Lying on top of a quadcopter's four arms, this plate closes their clamp and carries the electronics and tail. Taking the frame's centre as datum, y aft, eight M3 arm bolts come up at (±15.25, ±15.25) and (±22.2, ±19.8) into flanged press nuts, with a 6 mm flange and a knurled shank 4.3 mm across and 2.2 mm long; each pulls 1,000 N. Posts stand on M3 screws at (±12.5, 30) and (±12.5, 68) and bring down up to 25 N. Boards use M3 on a 20 mm square at the centre and M2 on a 20 mm square at y 47. A key 14.8 x 18.3 mm, with four tongues 4 mm wide at 33.1 degrees to x, rises 0.5 mm into the underside and needs 0.5 mm of end room. Wires need tying at waist and tail with 2.5 mm ties. It should insulate, weigh little and suit 3,000 a year.

Nuts set the thickness here. A 2.2 mm shank must not reach the arms, so the sheet is 2.5 mm and the flange bears on all of it. The flange has 14 mm² outside a 4.2 mm hole, which gives about 70 MPa. That hole is 0.1 mm under the knurl, so the nut grips and can't turn.

Phenolic laminate keeps live boards off a conducting floor. It is routed face down, so the key seat and everything else are cut in one set-up. The seat is 1 mm deep: 0.5 for the key and 0.5 of end room.

Wide lobes cover the arm clamps, and a narrower tail runs aft to the last posts. Four windows lighten it. Screw holes are 3.2 mm for M3 and 2.2 mm for M2. Four slots of 4 x 1.5 mm take the cable ties, two at the waist and two at the tail.

CAD program (CadQuery, mm):

```python
"""Rear plate."""

import math
import cadquery as cq

ARM_T = 5.5
BOTTOM_T = 2.5
KEY_T = 7
LEAD_IN = 0.3  # chamfer round the mouth of the key's seat, and as an edge break on the plate, which isn't drawn
M3_HOLE = 3.2
M2_HOLE = 2.2
NUT_HOLE = 4.2
STANDOFF_X = 12.5
REAR_ROWS = (30, 68)
STACK_PITCH = 30.5
SMALL_STACK_PITCH = 20
TAIL_STACK_Y = 47
MOTOR_X, MOTOR_Y = 91.5, 65
ARM_ANGLE = math.atan2(MOTOR_Y - STACK_PITCH / 2, MOTOR_X - STACK_PITCH / 2)
BOLT_SPACING = 8.3
KEY_W, KEY_L, KEY_R = 5, 12, 1.7  # across the waist, between the crotches, at the corners
TONGUE_W, TONGUE_L = 4, 7
KEY_END_ROOM = 0.5  # the plates clamp the arms and never the key, however the sheets' thicknesses fall
KEY_SEAT_DEPTH = (KEY_T + KEY_END_ROOM - ARM_T) / 2
ROOT_GAP = 0.05  # round the key in its seat
REAR_OUTLINE = [(0, -16.3, 3), (20.5, -29.3, 7), (31, -21, 7), (18.3, -2, 20), (29.3, 18, 4), (25.5, 25, 8),
                (15.7, 35.5, 24), (15.7, 71.8, 3.2), (4.6, 70, 1.5), (2, 65.8, 1.5)]
REAR_WINDOWS = [[(0, 22.5, 2), (5.2, 25.2, 1.5), (5.6, 29.6, 1.5), (0, 31.3, 4)],
                [(0, 46, 1.2), (6.4, 59.3, 1.5), (0, 62.3, 2)]]
REAR_SIDE_WINDOWS = [[(9.5, 53, 1.1), (10.4, 43.5, 2), (6.8, 39.3, 1.2), (3.6, 42, 1.2)]]
TAIL_TIE, WAIST_TIE = (6.4, 66.6, 0), (20.6, -9.3, 115)
TIE_L, TIE_W = 4, 1.5


def both_sides(x, ys):
    return [(side * x, y) for y in ys for side in (1, -1)]


def square(pitch, y=0):
    return both_sides(pitch / 2, (y - pitch / 2, y + pitch / 2))


ALONG_ARM = cq.Vector(math.cos(ARM_ANGLE), math.sin(ARM_ANGLE))
OUTER_BOLT = cq.Vector(STACK_PITCH / 2, STACK_PITCH / 2) + ALONG_ARM * BOLT_SPACING
OUTER_BOLTS = both_sides(OUTER_BOLT.x, (-OUTER_BOLT.y, OUTER_BOLT.y))
STACK_BOLTS = square(STACK_PITCH)
REAR_STANDOFFS = both_sides(STANDOFF_X, REAR_ROWS)


def profile(corners):
    """A closed outline of straight lines, rounded at each corner."""
    points = [corner[:2] for corner in corners]
    sketch = cq.Sketch().polygon(points + points[:1])
    for x, y, radius in corners:
        if radius:
            sketch = sketch.reset().vertices(cq.selectors.NearestToPointSelector((x, y, 0))).fillet(radius)
    return sketch.reset()


def mirrored(corners):
    return [(-x, y, r) for x, y, r in reversed(corners) if x]


def symmetric(half):
    return profile(half + mirrored(half))


def windows(middle, sides):
    """Windows on the centre line, and pairs beside it."""
    sketches = [symmetric(half) for half in middle]
    for corners in sides:
        sketches += [profile(corners), profile(mirrored(corners))]
    return sketches


def tie_pair(x, y, angle):
    return (x, y, angle), (-x, y, -angle)


def tongue(gap):
    """The key's corners in the +x +y quarter, gap outside it: crotch, both corners of the tongue's tip, waist."""
    along, across = ALONG_ARM, cq.Vector(ALONG_ARM.y, -ALONG_ARM.x)
    outer = cq.Vector(0, KEY_L / 2) + along * (TONGUE_L + gap) - across * gap
    inner = outer + across * (TONGUE_W + 2 * gap)
    crotch, waist = (tip - along * ((tip.x - x) / along.x) for tip, x in ((outer, 0), (inner, KEY_W / 2 + gap)))
    return [(0, crotch.y), (outer.x, outer.y), (inner.x, inner.y), (waist.x, waist.y)]


def key_outline(gap=0):
    quarter = [(x, y, KEY_R + side * gap) for (x, y), side in zip(tongue(gap), (-1, 1, 1, -1))]
    return symmetric(quarter + [(x, -y, r) for x, y, r in reversed(quarter)])


def key_seat():
    """The pocket that locates and clocks the key in a bottom plate, sunk from z = 0"""
    seat = cq.Workplane("XY").placeSketch(key_outline(ROOT_GAP)).extrude(KEY_SEAT_DEPTH)
    mouth = (
        cq.Workplane("XY")
        .placeSketch(
            key_outline(ROOT_GAP + LEAD_IN),
            key_outline(ROOT_GAP).moved(cq.Location(cq.Vector(0, 0, LEAD_IN))),
        )
        .loft(ruled=True)
    )
    return seat.union(mouth)


plate = cq.Workplane("XY").placeSketch(symmetric(REAR_OUTLINE)).extrude(BOTTOM_T)
for window in windows(REAR_WINDOWS, REAR_SIDE_WINDOWS):
    plate = plate.cut(cq.Workplane("XY").placeSketch(window).extrude(BOTTOM_T))
for x, y, angle in (*tie_pair(*TAIL_TIE), *tie_pair(*WAIST_TIE)):
    plate = plate.pushPoints([(x, y)]).slot2D(TIE_L, TIE_W, angle).cutBlind(BOTTOM_T)

plate = (
    plate.cut(key_seat())
    .pushPoints(OUTER_BOLTS + STACK_BOLTS)
    .circle(NUT_HOLE / 2)
    .cutBlind(BOTTOM_T)
    .pushPoints(square(SMALL_STACK_PITCH) + REAR_STANDOFFS)
    .circle(M3_HOLE / 2)
    .cutBlind(BOTTOM_T)
    .pushPoints(square(SMALL_STACK_PITCH, TAIL_STACK_Y))
    .circle(M2_HOLE / 2)
    .cutBlind(BOTTOM_T)
)

result = plate
```
